A pool robot runs on two endless tracks, and this is the track. It goes round two wheels whose axes are fixed 310 mm apart; there is no room for a tensioner.

Each wheel is 113 mm across, with 40 gaps 3.5 mm deep, 3.9 mm wide at the bottom and 6.3 at the top. The gaps are 26.7 mm long and closed at the outer end by a flange as high as the wheel. The front wheel drives, with up to 4.5 N m, and the rear one is driven through the track. Hull arches pass the wheels at a radius of 62 mm. The hood stands 1.5 mm inboard of the wheels, and the track may reach 36.5 mm outboard of their inner face.

It must grip wet tile, concrete and liner without marking them, in chlorine and sun. Fit it without tools if you can. Quantity: 200,000 a year.

With fixed centres the loop itself must supply the tension, so it has to be elastic. TPU also resists abrasion and can be moulded as one endless piece, with no joint to fail.

The band is moulded to an inner radius of 55 mm and stretched over wheels of 56.5, which lengthens it by 9.4 mm, about 1 percent. It is wound on by turning a wheel. Spread evenly, that gives each run roughly 19 N of tension. The full 80 N pull is more than twice that, so one run goes slack and the other carries the pull alone: at 2.5 x 36 mm, 0.9 MPa.

Inside, 108 teeth 3.5 mm high fill the wheels' gaps. They stop at 26.7 mm of the width, so after 0.5 mm of play their ends meet the flange and the track can't walk outward.

The wheels' pitch sets the count. The 20 gaps of half a wheel take up 181.4 mm along the middle of the band, and 20 teeth of the stretched band span 182.0; the gaps have 0.9 mm of play, which allows the 0.6 mm between them. With 110 teeth, 20 would span only 178.7, and the play would make up just 0.9 of the missing 2.7 mm. The teeth would bind and draw the band tight round the wheels, which would leave the runs about 7 N instead of 19.

Outside, 50 pairs of ribs 2.5 mm high give edges that grip, bevelled at both sides. Mounted, they stand at 61.5 mm and clear the arches by only 0.5; that needs watching with grit.

The model, in FreeCAD:

```python
"""Track, as moulded. The origin is midway between the wheels' axes; z points outboard from the track's inner edge, which lies 0.5 mm inboard of the wheels' inner face."""

import math
import FreeCAD as App
import Part
from FreeCAD import Vector

AXLE_Y = 155
TRACK_WIDTH = 36
BELT_IN, BELT_OUT, TREAD_R, TREAD_BEVEL = 55, 57.5, 60, 3
TREAD_PAIRS = 50
BELT_TEETH = 108  # on the stretched band, 20 of them span 182.0 mm; the wheels' 20 gaps take up 181.4
BELT_TOOTH = 3.5
WHEEL_WIDTH = 26.7

Z = Vector(0, 0, 1)


def polygon(points):
    """A flat face with the given corners."""
    return Part.Face(Part.makePolygon([*points, points[0]]))


def mirrored(points):
    """The whole of an outline from its half on the positive side."""
    return [*points, *[(-u, v) for u, v in reversed(points) if u]]


def loop(radius):
    """The outline round both wheels."""
    a, b = Vector(-AXLE_Y, -radius, 0), Vector(AXLE_Y, -radius, 0)
    c, d = Vector(AXLE_Y, radius, 0), Vector(-AXLE_Y, radius, 0)
    return Part.Face(Part.Wire([
        Part.LineSegment(a, b).toShape(),
        Part.Arc(b, Vector(AXLE_Y + radius, 0, 0), c).toShape(),
        Part.LineSegment(c, d).toShape(),
        Part.Arc(d, Vector(-AXLE_Y - radius, 0, 0), a).toShape(),
    ]))


def belt_places(count):
    """Places at even steps along the middle of the belt; their y points outward from a wheel's centre."""
    straight, r = 2 * AXLE_Y, (BELT_IN + BELT_OUT) / 2
    steps = [2 * (straight + math.pi * r) * k / count for k in range(count // 2)]
    half = [App.Placement(Vector(AXLE_Y - min(s, straight), 0, 0), App.Rotation(Z, math.degrees(max(s - straight, 0) / r))) for s in steps]
    turn = App.Placement(Vector(0, 0, 0), App.Rotation(Z, 180))
    return half + [turn * place for place in half]


def belt_teeth(count, offsets, foot, tip, width, radius=0):
    """Ribs on the belt, each with its (half width, radius) at the foot and at the tip."""
    rib = polygon([Vector(x, y, 0) for x, y in mirrored([foot, tip])]).extrude(Vector(0, 0, width))
    if radius:
        corners = [e for e in rib.Edges if e.BoundBox.ZLength > width / 2 and e.CenterOfMass.y > tip[1] - 0.01]
        rib = rib.makeFillet(radius, corners)
    return [rib.translated(Vector(offset, 0, 0)).transformed(place.toMatrix()) for place in belt_places(count) for offset in offsets]


def bevelled_envelope():
    """The room that the treads may fill, bevelled towards both edges of the track."""
    flush, proud = BELT_OUT + 0.1, TREAD_R + 0.3
    side = [(flush, 0), (proud, TREAD_BEVEL), (proud, TRACK_WIDTH - TREAD_BEVEL), (flush, TRACK_WIDTH)]
    middle = polygon([Vector(-AXLE_Y, y, z) for y, z in mirrored(side)]).extrude(Vector(2 * AXLE_Y, 0, 0))
    half = [(0, 0), *side, (0, TRACK_WIDTH)]
    end = polygon([Vector(AXLE_Y, -y, z) for y, z in half]).revolve(Vector(AXLE_Y, 0, 0), Z, 180)
    other_end = end.copy()
    other_end.rotate(Vector(0, 0, 0), Z, 180)
    return middle.multiFuse([end, other_end]).removeSplitter()


def make_track():
    height = Vector(0, 0, TRACK_WIDTH)
    belt = loop(BELT_OUT).extrude(height).cut(loop(BELT_IN).extrude(height))
    treads = belt_teeth(TREAD_PAIRS, (-2, 2), (1.8, BELT_OUT - 0.4), (0.85, TREAD_R), TRACK_WIDTH, 0.9)
    # the teeth end early: room for the wheels' flanges
    teeth = belt_teeth(BELT_TEETH, (0,), (2.8, BELT_IN + 0.4), (1.5, BELT_IN - BELT_TOOTH), WHEEL_WIDTH)
    track = belt.multiFuse(treads + teeth)
    return track.common(bevelled_envelope()).removeSplitter()


result = make_track()
Part.show(result)
```
